- One of two identical upright plates that hold a quadcopter's pilot camera between them.
- Datum: the camera's pivot, x rearward, y up.
- The camera weighs about 8 g and is held by an M2 screw at the pivot. The user tilts it by hand, and friction must keep it there.
- Floor and roof plates: faces at y = ±15, each 3 mm thick. Each has a slot 9.9 mm long and 2.7 mm wide with round ends, centred at x = 3.
- A post beside the camera at x = −9 leaves 2.8 mm from the camera's side.
- The lens barrel, 16.5 mm across, reaches x = −17.4 and should be shielded from side knocks.
- Used outdoors; 2,000 a year.

With only 8 g to hold, stiffness is no issue and a light sheet will do. I rout the plate from 2.5 mm phenolic laminate. That fits the slots with 0.2 mm of play and passes the post with 0.3 mm to spare.

An 8 mm tab at top and bottom drops into the slots, so floor and roof trap the plate without screws of its own. Tabs 2.8 mm high stay just below the outer faces. A router leaves a radius in inside corners, which would keep the shoulders from seating. Round reliefs beside each tab, 3 mm in front and 1.8 mm behind, remove it.

The front edge bulges to x = −17 and covers most of the barrel. Behind the pivot the plate narrows to a waist. The 2.2 mm hole lets the M2 screw pull the plate against the camera, which gives the friction.

CAD program (build123d, mm):

```python
"""Camera plate. Lies flat about the camera's pivot; x points rearward."""

from build123d import *

BAY_H = 30
M2_CLEAR = 2.2
CHEEK_T, CHEEK_FRONT, CHEEK_BULGE, CHEEK_REAR, CHEEK_WAIST = 2.5, -11.5, -17, 10.5, 4.5
TAB_AT = 3
TAB_L = 8
TAB_H = 2.8
TAB_RELIEFS = {-1: 3, 1: 1.8}  # before and behind each tab


def flipped(corners, x=-1, y=1):
    return [(x * c[0], y * c[1], *c[2:]) for c in corners]


def outline(corners, radius=0):
    """A polygon with round corners; a corner's third number is its own radius."""
    corners = [c for k, c in enumerate(corners) if c[:2] != corners[k - 1][:2]]
    if sum(a[0] * b[1] - a[1] * b[0] for a, b in zip(corners, corners[1:] + corners[:1])) < 0:
        corners = corners[::-1]
    with BuildSketch() as shape:
        Polygon(*[c[:2] for c in corners], align=None)
        for x, y, *own in corners:
            if size := own[0] if own else radius:
                fillet(shape.vertices().sort_by_distance((x, y, 0))[0], size)
    return shape.sketch


edge = BAY_H / 2
rear = [(CHEEK_FRONT, edge, 0), (CHEEK_REAR, edge, 0), (CHEEK_REAR, edge - 3.5, 1), (CHEEK_WAIST, edge - 7, 4)]
with BuildPart() as plate:
    with BuildSketch():
        add(outline(rear + flipped(rear[::-1], 1, -1)))
        with BuildLine():
            ThreePointArc((CHEEK_FRONT, edge), (CHEEK_BULGE, 0), (CHEEK_FRONT, -edge))
            Line((CHEEK_FRONT, -edge), (CHEEK_FRONT, edge))
        make_face()
        with Locations((TAB_AT, 0)):
            Rectangle(TAB_L, BAY_H + 2 * TAB_H)
        for side, d in TAB_RELIEFS.items():
            with Locations((TAB_AT + side * (TAB_L + d) / 2, 0)), GridLocations(0, BAY_H, 1, 2):
                Circle(d / 2, mode=Mode.SUBTRACT)
    extrude(amount=CHEEK_T / 2, both=True)
    Hole(M2_CLEAR / 2)

result = plate.part
```
